This is the skirt of a suction pool cleaner. It lies on the floor round the suction foot and keeps the suction near the floor.

- Datum: the floor and the foot's vertical axis.
- The foot holds it in a groove. The groove's neck is 99 mm across, and the groove runs from 8.5 to 12.3 mm above the floor. The foot must turn freely in it.
- It goes on by hand over the foot's sole, 130 mm across.
- Suction reaches 0.3 bar. The skirt must not pin the cleaner down.
- The water passage behind it has a section of 285 mm². Leakage should not throttle that.
- It must ride over ridges and into the curve between floor and wall.
- Width at most 430 mm, for the carton.
- Chlorinated water, sun, sand.
- 30,000 a year.

The hole must stretch from 100 mm over a 130 mm sole, about 30%, so the disc is a soft polyether TPU, injection moulded. At the hole it is 3 mm thick, in a 3.8 mm groove.

The underside slopes down to the floor at radius 143. Sealed there, 0.3 bar would press with 1.9 kN. Forty-six 5 mm holes, four 9 mm holes and 18 grooves, 8 by 1.2 mm, open about 1,330 mm², over four times the passage. Forty-eight short skids keep the skirt off the floor between the holes, and leave it free to bend.

Outside the rim the disc splits into 36 tongues that flex one by one. Each carries an upright fin, 24 mm high, whose lower edge rises outward from the tongue's tip. It meets a ridge or the wall curve as a ramp. The fins thin from 3 to 2 mm for draft. Over their tips the disc is 390 mm across.

CAD program (build123d, mm):

```python
"""Finned disc."""

import math
from build123d import *

LEAD = 0.5  # by which the skids run up into the skirt
DISC_R, ROOT_R, TONGUE_R, TONGUE_TIP_W, TONGUE_GAP, TONGUE_ROUND = 195, 146, 169, 8, 3, 1.8
DISC_HOLE_D, DISC_HUB_R, DISC_HUB_STEP = 100, 71, 1.5
DISC_T, DISC_HUB_Z = 3, 8.7
DISC_SEAL_R = 143  # the underside lies on the floor from here outward
SKID_ROWS, SKID_T, SKID_TIP_T, SKID_RAMP = ((84, 101), (105, 124)), 2, 1.4, 3  # from and to
GROOVES, GROOVE_W, GROOVE_H = 18, 8, 1.2
FINS, FIN_START_R, FIN_H, FIN_NOSE, FIN_NOSE_R, FIN_T, FIN_TOP_T = 36, 139, 25, 8.5, 3.4, 3, 2
FIN_CORNER_R = DISC_R + 0.5  # before it is rounded
HOLE_D, HOLE_GROUPS, HOLE_PHASE, HOLE_STEP = 5, 6, 40, 15
HOLE_RINGS = ((88, (-1, 0, 1)), (110, (-1, 0, 1)), (131, (0,)))
RELIEF_D, RELIEF_R, RELIEF_AT, PAIR_R, PAIR_AT = 9, 75, (1, 2, 3, 5), 80, (0, 4)
SOLE_D = 130


def polar(r, degrees):
    return r * math.cos(math.radians(degrees)), r * math.sin(math.radians(degrees))


def turned(*points, plane=Plane.XZ):
    """A half section (radius, height) to revolve; a third number rounds that corner."""
    with BuildSketch(plane) as half:
        Polygon(*[p[:2] for p in points], align=None)
        for r, z, radius in (p for p in points if len(p) == 3):
            fillet(half.vertices().sort_by_distance((r, z, 0))[0], radius)
    return half.sketch


hub_top, pitch, group = DISC_HUB_Z + DISC_T, 360 / FINS, 360 / HOLE_GROUPS
skirt_z = DISC_HUB_Z - DISC_HUB_STEP
with BuildPart() as fin:
    with BuildSketch(Plane.XZ) as blade:
        Polygon((FIN_START_R, 1), (TONGUE_R - 1, 1), (FIN_CORNER_R, FIN_H - FIN_NOSE), (FIN_CORNER_R - 1.5, FIN_H + 0.5), (FIN_START_R, DISC_T - 0.2), align=None)
        fillet(blade.vertices().sort_by(Axis.X)[-2:], FIN_NOSE_R)
    extrude(amount=FIN_T, both=True)
    with BuildSketch(Plane.YZ):
        Polygon((-FIN_T / 2, 0), (FIN_T / 2, 0), (FIN_TOP_T / 2, FIN_H + 1), (-FIN_TOP_T / 2, FIN_H + 1), align=None)
    extrude(amount=DISC_R + 5, mode=Mode.INTERSECT)
with BuildPart() as skids:
    with BuildSketch(Plane.XZ):
        for start, end in SKID_ROWS:
            roof = [(r, skirt_z * (DISC_SEAL_R - r) / (DISC_SEAL_R - DISC_HUB_R - 1) + LEAD) for r in (end, start)]
            Polygon((start + SKID_RAMP, 0), (end - SKID_RAMP, 0), *roof, align=None)
    extrude(amount=SKID_T, both=True)
    with BuildSketch(Plane.YZ):
        Polygon((-SKID_TIP_T / 2, 0), (SKID_TIP_T / 2, 0), (SKID_T / 2, skirt_z), (-SKID_T / 2, skirt_z), align=None)
    extrude(amount=DISC_SEAL_R, mode=Mode.INTERSECT)
with BuildPart() as disc:
    revolve(turned((DISC_HOLE_D / 2, DISC_HUB_Z), (SOLE_D / 2 + 2, DISC_HUB_Z), (DISC_HUB_R + 1, skirt_z), (DISC_SEAL_R, 0), (TONGUE_R + 2, 0), (TONGUE_R + 2, DISC_T),
                   (DISC_SEAL_R, DISC_T), (DISC_HUB_R + 1, skirt_z + DISC_T), (DISC_HUB_R, hub_top, 0.8), (DISC_HOLE_D / 2, hub_top)), Axis.Z)
    # Tongues, each with its fin
    half_gap, half_tip = math.degrees(TONGUE_GAP / 2 / ROOT_R), math.degrees(TONGUE_TIP_W / 2 / TONGUE_R)
    tongue = ((ROOT_R, half_gap - pitch / 2), (TONGUE_R, -half_tip), (TONGUE_R, half_tip), (ROOT_R, pitch / 2 - half_gap))
    with BuildSketch() as outline:
        Polygon(*[polar(r, k * pitch + a) for k in range(FINS) for r, a in tongue], align=None)
        fillet(outline.vertices(), TONGUE_ROUND)
    extrude(amount=hub_top + 1, mode=Mode.INTERSECT)
    with PolarLocations(0, FINS):
        add(fin.part)
    # Skids between the holes keep the skirt off the floor under suction; they are short, so that it still bends
    with PolarLocations(0, 360 // HOLE_STEP, start_angle=HOLE_PHASE + HOLE_STEP / 2):
        add(skids.part)
    # Grooves across the sealing rim, through which water sweeps the floor
    with BuildSketch(), PolarLocations((SKID_ROWS[-1][1] + ROOT_R) / 2 + GROOVE_W / 2, GROOVES, start_angle=pitch / 2):
        RectangleRounded(ROOT_R - SKID_ROWS[-1][1] + GROOVE_W / 2, GROOVE_W, 2)
    extrude(amount=GROOVE_H, mode=Mode.SUBTRACT)
    # Holes that let water under the disc, so that it doesn't stick
    with BuildSketch():
        with Locations(*[polar(r, HOLE_PHASE + k * group + n * HOLE_STEP) for k in range(HOLE_GROUPS) for r, steps in HOLE_RINGS for n in steps],
                       *[polar(PAIR_R, HOLE_PHASE + (k + 0.5) * group + n * HOLE_STEP / 2) for k in PAIR_AT for n in (-1, 1)]):
            Circle(HOLE_D / 2)
        with Locations(*[polar(RELIEF_R, HOLE_PHASE + (k + 0.5) * group) for k in RELIEF_AT]):
            Circle(RELIEF_D / 2)
    extrude(amount=hub_top + 1, mode=Mode.SUBTRACT)

result = disc.part
```
